- Job: the sealed socket on the nose of a sewer crawler, where the camera line plugs in.
- Datum: the flat front plate it stands on. The plate has a 22 mm centre hole. Round that hole lies a face O-ring whose groove reaches 45.5 mm diameter.
- The plate is 8 mm thick, with M4 countersunk holes on a 16.5 mm radius at 90°, 200° and 340°, open from inside the hull, for M4 x 16 screws.
- Plug: a 25.96 mm spigot that enters 11.8 mm, with an O-ring 5 to 7 mm behind the joint. Its rim is 46 mm across and 8 mm long.
- A clamp ring, 46 mm bore and 15.5 mm wide, spans the joint and grips both rims equally.
- Contact insert: 20 mm diameter, 14 mm long, its face 12 mm inside the joint. A 2.5 mm rib at 9.3 mm radius, 3.7 mm long from the face and on the 90° side, keys it, and epoxy holds it in.
- Leads need a 16 mm way to the hull.
- Sewage outside; 1 bar test inside. 60 a year.

The plate's O-ring needs a flat face beyond 45.5 mm, so the body is 54 mm across. The three threads lie inside that ring and cannot leak past it. Their uneven spacing lets the socket fit only one way up, which also sets the plug's key.

At 1 bar the pressure on the ring's 43.5 mm middle circle is about 150 N. With this spacing the screw at 90° takes 38 N of it and the other two 56 N each. The screws reach 8 mm into M4 threads 9.2 mm deep in 6061, which carry that easily.

It is turned from bar. From the joint inward come the 26 mm mouth, 12 mm deep, the 20 mm insert seat, 14 mm deep, and the 16 mm way. The mouth has a 1 mm chamfer to lead the plug's O-ring in. The 46 mm land is 8 mm long, half the clamp ring's grip. A 21.96 mm spigot, 4 mm long, centres the socket in the plate. A small round slot takes the insert's rib. The whole is 37 mm long in front of the plate, which leaves 11 mm behind the insert.

CAD program (OpenSCAD, mm):

```openscad
// Nose socket. z = 0 is the plate's face, z points out of it, and -y is the brief's 90° side.

$fn = 96;
eps = 0.01;

PITCH = 0.7;  // M4
SLIP = 0.04;
// the body; the clamp land and the mouth, each with its length
SOCKET_D = 54;
LAND_D = 46;
LAND = 8;
MOUTH_D = 26;
MOUTH = 12;
INSERT_D = 20;
SOCKET_INSERT = 14;
// the rib that clocks an insert in its shell
INSERT_RIB = [2.5, 4];  // diameter, depth
RIB_SPOT = [0, -9.3];
INSERT_BACK = MOUTH + SOCKET_INSERT;
NOSE_SOCKET = 37;
SOCKET_SPIGOT = [22, 4];  // diameter, length
SOCKET_WAY = 16;
SOCKET_BOLTS = 16.5;
SOCKET_ANGLES = [90, 200, 340];  // unevenly spaced, so that the socket fits one way only

// The point at a distance from one corner towards another.
function towards(here, other, distance) =
    let (a = [here[0], here[1]], b = [other[0], other[1]])
    a + (b - a) * distance / norm(b - a);

// The corners of a turned profile [r, z]; a third number is that corner's chamfer.
function corners(profile) =
    let (n = len(profile))
    [for (i = [0 : n - 1])
        let (here = profile[i])
        each len(here) == 2
            ? [here]
            : [for (other = [profile[(i + n - 1) % n], profile[(i + 1) % n]])
                towards(here, other, here[2])]];

// Revolves a profile of radii and stations about z.
module turned(profile) {
    rotate_extrude()
        polygon(corners(profile));
}

// A blind thread going up from z = 0, drilled two pitches deeper and ending in the drill's point.
module tapped(size, pitch, depth) {
    drill = size - pitch;
    bottom = depth + 2 * pitch;
    turned([
        [0, -eps],
        [size / 2, -eps],
        [size / 2, depth],
        [drill / 2, depth],
        [drill / 2, bottom],
        [0, bottom + drill / 2 / tan(59)]
    ]);
}

// The clamp land, mouth and insert seat of a camera socket, from outside in.
function socket_end(end) =
    let (seat = end - MOUTH)
    [
        [LAND_D / 2, end, 0.5],
        [MOUTH_D / 2, end, 1],
        [MOUTH_D / 2, seat],
        [INSERT_D / 2, seat, 0.3],
        [INSERT_D / 2, seat - SOCKET_INSERT]
    ];

// For the rib of an insert, down from the seat's mouth at z = 0.
module rib_slot() {
    translate([RIB_SPOT[0], RIB_SPOT[1], -INSERT_RIB[1]])
        cylinder(d = INSERT_RIB[0], h = INSERT_RIB[1] + eps);
}

NOSE_SOCKET_PROFILE = [
    [SOCKET_WAY / 2, -SOCKET_SPIGOT[1]],
    [(SOCKET_SPIGOT[0] - SLIP) / 2, -SOCKET_SPIGOT[1], 0.5],
    [(SOCKET_SPIGOT[0] - SLIP) / 2, 0],
    [SOCKET_D / 2, 0, 0.5],
    [SOCKET_D / 2, NOSE_SOCKET - LAND, 0.5],
    [LAND_D / 2, NOSE_SOCKET - LAND],
    each socket_end(NOSE_SOCKET),
    [SOCKET_WAY / 2, NOSE_SOCKET - INSERT_BACK]
];

difference() {
    turned(NOSE_SOCKET_PROFILE);
    translate([0, 0, NOSE_SOCKET - MOUTH])
        rib_slot();
    for (angle = SOCKET_ANGLES)
        rotate(-angle)
            translate([SOCKET_BOLTS, 0, 0])
                tapped(4, PITCH, 9.2);
}
```
